- Closes a 37 mm mecanum wheel from outside and holds the free ends of its six roller pins. Weight on the wheel is 1.5 N.
- Datum: wheel centre, z outward along the axle; mm.
- It goes on along z, when all pins already stand in the driven half.
- Pins: 1.5 in diameter, right-handed, 60° apart, axes 13.5 from the axle and at 45° to it, ending 12.5 from the roller's middle.
- Rollers: 10 in diameter, 6 at the ends, which lie 11.25 from the middle.
- Driven half's hub: end face z 1, outside 15, bore 11, central boss 6, three 1.2 ribs between them, 120° apart and in line with the middles of every other roller. The boss has a 1.8 pilot hole for an ST2.2 screw.
- Cap: seats at z 10.9. Ring 11.1 in diameter with a 1.5 key; two hooks 3 wide, at 90° either side of it, their ledges 6.8 below the seat. A three-sided hump under its middle reaches 0.95 below the seat; at the seat its corners lie 10.4 from the axle.
- 20,000 a year, plus as many mirrored.

Six pins pointing six ways can't enter six plain holes at once. The seats are therefore troughs that open along the axle, so the disc drops straight over all of them. Each mouth flares by 0.45 mm a side over 1.5 mm to catch a pin that stands slightly off. An end wall then keeps the pin from lifting out.

Open seats also suit moulding, as they draw along the axle without slides. The disc is ABS, with a notched rim 34.8 mm across that clears the floor by 1.1 mm.

A spigot of 10.7 mm centres the disc in the hub's 11 mm bore. Three slots, 1.3 mm wide, straddle the ribs, so the screw only clamps and doesn't carry torque.

The screw sits at the bottom of a cup on a 1.5 mm floor. The same cup, 11.3 mm at its mouth, takes the cap's ring, with a keyway and two windows for the hooks. Small corings under the cap thin the rim's teeth.

A recess 20.4 mm across and 0.5 mm deep makes room for the cap's hump, but it is slightly too narrow. The hump's three corners reach 10.39 mm from the axle and the recess only 10.2 mm, so they touch its edge 0.02 mm before the cap seats. `CAP_ROOM_D` must grow to 21, which clears them by 0.1 mm.

The part in CadQuery (millimetres):

```python
"""Outer disc RH."""

import math
import cadquery as cq

WHEEL_D = 37
DRAFT = 0.6  # degrees, on all tall moulded faces
PIN_DRAFT = 0.8  # on round bosses and core pins
LEAD_IN = 0.3
ROLLERS, ROLLER_ANGLE = 6, 45
ROLLER_D = 10
ROLLER_END_D = 6
ROLLER_R = (WHEEL_D - ROLLER_D) / 2
PIN_D = 1.5
PIN_L = 25.5
PIN_CHAMFER = 0.3
PIN_SHIFT = 0.25
SEAT_FLARE, SEAT_SKIN = 0.45, 0.5  # the outer disc's seats are flared to find the pins
CORE_L = 22.5
ROLLER_END_PLAY, ROLLER_SIDE_PLAY, PIN_PLAY = 0.15, 0.35, 0.12  # at each end and side
DISC_D, TOOTH_Z, WEB_Z, BACK_Z, SCOOP_Z = 34.8, 6.7, 8.9, 10.9, 10.2
RIM_IN_D = 26
TOOTH_CORE_R, TOOTH_CORE_D, TOOTH_CORE_ANGLE = 14.6, 3, -9  # corings under the cap
HUB_D = 15
HUB_IN_D = 11
HUB_RIB = 1.2
HUB_JOINT_Z = 1
HUB_FLOOR = 1.5
SPIGOT_L = 2.5
SPIGOT_WALL = 1.2
FIT = 0.1
HUB_SCREW_HOLE_D = 2.5
CUP_D = 11.3
KEY_W = 1.5
KEY_H = 0.6
CAP_ROOM_D = 20.4
CAP_ROOM = 0.5
HOOK_W = 3
HOOK_L = 6.8
SLOPE = math.tan(math.radians(DRAFT))


def block(x, y, z0, z1, lean=0.0):
    """A drafted block between two values of x and two of y. It narrows toward z1 by lean degrees of draft, or widens if lean is negative."""
    length, width = x[1] - x[0], y[1] - y[0]
    inset = 2 * abs(z1 - z0) * math.tan(math.radians(lean))
    return (
        cq.Workplane("XY", origin=((x[0] + x[1]) / 2, (y[0] + y[1]) / 2, z0))
        .rect(length, width)
        .workplane(offset=z1 - z0)
        .rect(length - inset, width - inset)
        .loft(ruled=True)
    )


def post(d, z0, z1, lean=PIN_DRAFT):
    """A round boss or core pin on the z axis, d across at z0, narrowing toward z1."""
    far = d / 2 - abs(z1 - z0) * math.tan(math.radians(lean))
    return (
        cq.Workplane("XZ")
        .polyline([(0, z0), (d / 2, z0), (far, z1), (0, z1)])
        .close()
        .revolve(360, (0, 0, 0), (0, 1, 0))
    )


def mouth(d, z, way, size=LEAD_IN):
    """The lead-in chamfer of a hole that starts at z and runs along way (1 or -1)."""
    return post(d + 2 * size, z, z + way * (size + 0.1), 45)


def cut_around(part, tool, count, start_angle=0):
    """Cut a tool out of a part at count even steps around the z axis."""
    for k in range(count):
        part = part.cut(tool.rotate((0, 0, 0), (0, 0, 1), start_angle + k * 360 / count))
    return part


def roller_place():
    """Where the first roller of a right-handed wheel lies: its own z is its axis."""
    return cq.Location((ROLLER_R, 0, 0), (1, 0, 0), -ROLLER_ANGLE)


SEAT_S = CORE_L / 2 + ROLLER_END_PLAY  # along a roller's axis, from its middle to the face of a disc


def trough(r, s, flare=0.0):
    """A U across the roller's axis at s, round toward the disc and open toward the wheel's middle; each side opens by flare in 1.5."""
    mouth_r = r + flare * 8 / 1.5
    return (
        cq.Workplane("XY", origin=(0, 0, s))
        .moveTo(-r, 0)
        .threePointArc((0, -r), (r, 0))
        .lineTo(mouth_r, 8)
        .lineTo(-mouth_r, 8)
        .close()
    )


def roller_room():
    """What one roller takes out of a disc."""
    sections = [
        trough(ROLLER_D / 2 + 0.6, 3.5).val(),
        trough(ROLLER_END_D / 2 + ROLLER_SIDE_PLAY, SEAT_S).val(),
    ]
    scoop = cq.Solid.makeLoft(sections, True).moved(roller_place())
    return cq.Workplane(obj=scoop).intersect(block((0, DISC_D), (-DISC_D, DISC_D), -DISC_D, SCOOP_Z))


def pin_seat():
    """The outer disc's seat. It opens along the axle with a flared mouth, and its end wall keeps the pin from lifting out."""
    end = PIN_L / 2 - PIN_SHIFT
    tip = (end + PIN_D / 2 - PIN_CHAMFER) * math.sin(math.radians(ROLLER_ANGLE)) + PIN_PLAY
    seat = trough(PIN_D / 2 + 0.02, SEAT_S - 1, SEAT_FLARE).extrude(end + PIN_PLAY - SEAT_S + 1)
    return (
        cq.Workplane(obj=seat.val().moved(roller_place()))
        .intersect(block((0, DISC_D), (0, tip), 0, BACK_Z))
        .intersect(post(DISC_D - 2 * SEAT_SKIN, 0, BACK_Z, 0))
    )


def disc():
    """The saw-toothed rim and dished web that both discs share."""
    lean = (BACK_Z - TOOTH_Z) * SLOPE
    part = (
        cq.Workplane("XZ")
        .polyline([
            (0, WEB_Z),
            (RIM_IN_D / 2 - 2, WEB_Z),
            (RIM_IN_D / 2, TOOTH_Z),
            (DISC_D / 2, TOOTH_Z),
            (DISC_D / 2 - lean, BACK_Z),
            (0, BACK_Z),
        ])
        .close()
        .revolve(360, (0, 0, 0), (0, 1, 0))
    )
    return cut_around(part, roller_room(), ROLLERS)


def hook_windows():
    """Two windows in the wall of the outer disc's cup; the cap's hooks catch under their upper edges, and a pin frees them from outside."""
    windows = block((-HOOK_W / 2 - 0.2, HOOK_W / 2 + 0.2), (-HUB_D / 2 - 1, HUB_D / 2 + 1), HUB_JOINT_Z, BACK_Z - HOOK_L + FIT / 2, 1)
    return windows.cut(post(CUP_D - 0.4, HUB_JOINT_Z, BACK_Z, -PIN_DRAFT))


def make_outer_disc_rh():
    """The disc that closes the wheel; its slotted spigot sits in the hub, astride the three ribs."""
    floor, spigot, tip = HUB_JOINT_Z + HUB_FLOOR, HUB_IN_D - 3 * FIT, HUB_JOINT_Z - SPIGOT_L
    outer = disc().edges(">Z").fillet(0.3)
    outer = cut_around(outer, pin_seat(), ROLLERS)
    outer = (
        outer.union(post(HUB_D + 0.15, WEB_Z, HUB_JOINT_Z))
        .union(post(spigot, HUB_JOINT_Z, tip + LEAD_IN, 0))
        .union(post(spigot, tip + LEAD_IN, tip, 45))
        .cut(post(spigot - 2 * SPIGOT_WALL, HUB_JOINT_Z, tip, 0))
    )
    rib_slot = block((1, HUB_D / 2 + 1), (-(HUB_RIB + FIT) / 2, (HUB_RIB + FIT) / 2), HUB_JOINT_Z, tip, -3)
    outer = cut_around(outer, rib_slot, 3)
    outer = (
        outer.cut(post(CAP_ROOM_D, BACK_Z, BACK_Z - CAP_ROOM, 0))
        .cut(mouth(CUP_D, BACK_Z - CAP_ROOM, -1))
        .cut(post(CUP_D, BACK_Z, floor))
        .cut(hook_windows())
        .cut(block((0, CUP_D / 2 + KEY_H + 0.1), (-KEY_W / 2 - FIT, KEY_W / 2 + FIT), BACK_Z, WEB_Z + 0.2))
        .cut(post(HUB_SCREW_HOLE_D, floor, HUB_JOINT_Z, 0))
    )
    tooth_core = post(TOOTH_CORE_D, BACK_Z, WEB_Z + 0.2, 5).translate((TOOTH_CORE_R, 0, 0))
    return cut_around(outer, tooth_core, ROLLERS, TOOTH_CORE_ANGLE)


result = make_outer_disc_rh()
```
